Please design the plate that carries the base of a combat robot's weapon motor. Datum: x rearward, z up from the floor, in mm; the motor axis is at (27.4, 26).

The motor base is 27.6 across, with M3 threads 4 deep at radius 8 (45° and 225°) and 9.5 (135° and 315°). A 7 mm circlip and the shaft end stand 2 proud at its centre. It breathes through three 5 mm holes at radius 9.5, at -90°, 0° and 90°, and its three 3 mm leads leave at the front.

The plate stands on the base at z 6 and must slide 1.5 each way to tension the belt. An M3 screw from below, at x 16.5, clamps it. Two M3 screws through the back panel, whose face is at x 44, pull it rearward at z 11 and 39. Its share of the belt pull is about 60 N, forward and 20° up, and motor torque peaks at 0.3 N m. One a year.

Loads are small, so weight and a quick spare decide. I route the plate from 8 mm HDPE. With a thin washer, an M3 × 12 motor screw then reaches 3.5 mm into the 4 mm base.

The rear edge stands at x 42.5, 1.5 mm off the back panel, which is the travel for taking up the belt. Tension screws are turned again and again, and threads cut in HDPE would wear. I therefore drill 4 mm bores, 6.5 mm deep, for brass inserts: two in the rear edge and one in the foot.

A 9 mm hole clears the circlip. Three 6 mm holes line up with the motor's 5 mm inlets, so a small offset does not choke them. The leads lie in a notch 10 mm high, open at the front edge and 7 mm deep, and need no threading through a hole. The plate rises to z 44, which leaves 5 mm above the upper tension screw's axis.

CAD program (FreeCAD, mm):

```python
"""Stator mount, drawn in side view: X and Y are the robot's x and z, and Z runs through the plate, whose face at Z = 8 carries the motor."""

import FreeCAD as App
import Part
from FreeCAD import Vector
from math import cos, radians, sin

BASE_Z, BASE_T = 3, 3
FLOOR = BASE_Z + BASE_T
MOUNT_T = 8
BACK_X, DECK_Z = 44, 44                     # inner face and top of the back panel
CORNER_R = 3
MOTOR = (27.4, 26)                          # 74.7 from the rotor, where a new HTD 276-3M belt is tight
SMALL_CLEAR = 3.2
TAKE_UP = 1.5                               # each way: forward to fit the belt, back to take up 3 of its length or 0.9 of wear
MOUNT_FRONT, MOUNT_REAR, MOUNT_BASE_X = 12, BACK_X - TAKE_UP, 16.5
STATOR_BACK_Z = (11, 39)
INSERT_D = 4
INSERT_L = 6
MOTOR_CLIP_D, STATOR_CORNER_R, LEADS_NOTCH = 9, 10, (19, 10)        # to x, and width
STATOR_VENT_R = 9.5
MOUNT_VENT_D = 6
MOTOR_BOLTS = [(8, 45), (9.5, 135), (8, 225), (9.5, 315)]       # radius and angle of the 16 x 19 M3 pattern


def polar(r, angle, centre=(0, 0)):
    return centre[0] + r * cos(radians(angle)), centre[1] + r * sin(radians(angle))


STATOR_VENT_ANGLES = (-90, 0, 90)           # the leads leave at the front


def slab(nodes, z0, z1):
    """A plate from z0 to z1, anticlockwise or clockwise through corners (x, y, radius)."""
    points = [Vector(x, y, z0) for x, y, r in nodes]
    plate = Part.Face(Part.makePolygon(points + points[:1])).extrude(Vector(0, 0, z1 - z0))
    for x, y, r in nodes:
        if r:
            middle = Vector(x, y, (z0 + z1) / 2)
            corner = [e for e in plate.Edges if e.CenterOfMass.distanceToPoint(middle) < 1e-4]
            plate = plate.makeFillet(r, corner)
    return plate


def rods(d, z0, z1, at):
    return [Part.makeCylinder(d / 2, z1 - z0, Vector(x, y, z0)) for x, y in at]


def drill(at, along, d, depth):
    """A drilled hole, with its point."""
    hole = Part.makeCylinder(d / 2, depth, at, along)
    return hole.fuse(Part.makeCone(d / 2, 0, 0.3 * d, at + along * depth, along))


def insert_bores(heights):
    """For the brass inserts of a motor mount's two draw screws and its clamp screw."""
    return ([drill(Vector(MOUNT_REAR, z, MOUNT_T / 2), Vector(-1, 0, 0), INSERT_D, INSERT_L + 0.5) for z in heights]
            + [drill(Vector(MOUNT_BASE_X, FLOOR, MOUNT_T / 2), Vector(0, 1, 0), INSERT_D, INSERT_L + 0.5)])


STATOR_FACE_BORES = [polar(r, a, MOTOR) for r, a in MOTOR_BOLTS]
MOUNT_VENTS = [polar(STATOR_VENT_R, a, MOTOR) for a in STATOR_VENT_ANGLES]


def stator_mount_outline():
    end, (low, high) = LEADS_NOTCH[0], (MOTOR[1] + way * LEADS_NOTCH[1] / 2 for way in (-1, 1))
    return [(MOUNT_FRONT, FLOOR, 0), (MOUNT_REAR, FLOOR, 0), (MOUNT_REAR, DECK_Z, 0), (MOUNT_FRONT, DECK_Z, STATOR_CORNER_R),
            (MOUNT_FRONT, high, 1), (end, high, CORNER_R), (end, low, CORNER_R), (MOUNT_FRONT, low, 1)]


def make_stator_mount():
    """Three holes let air into the weapon motor's base, and its leads lie in the notch"""
    holes = rods(MOTOR_CLIP_D, 0, MOUNT_T, [MOTOR])
    holes += rods(MOUNT_VENT_D, 0, MOUNT_T, MOUNT_VENTS)
    holes += rods(SMALL_CLEAR, 0, MOUNT_T, STATOR_FACE_BORES)
    holes += insert_bores(STATOR_BACK_Z)
    return slab(stator_mount_outline(), 0, MOUNT_T).cut(holes).removeSplitter()


result = make_stator_mount()
Part.show(result)
```
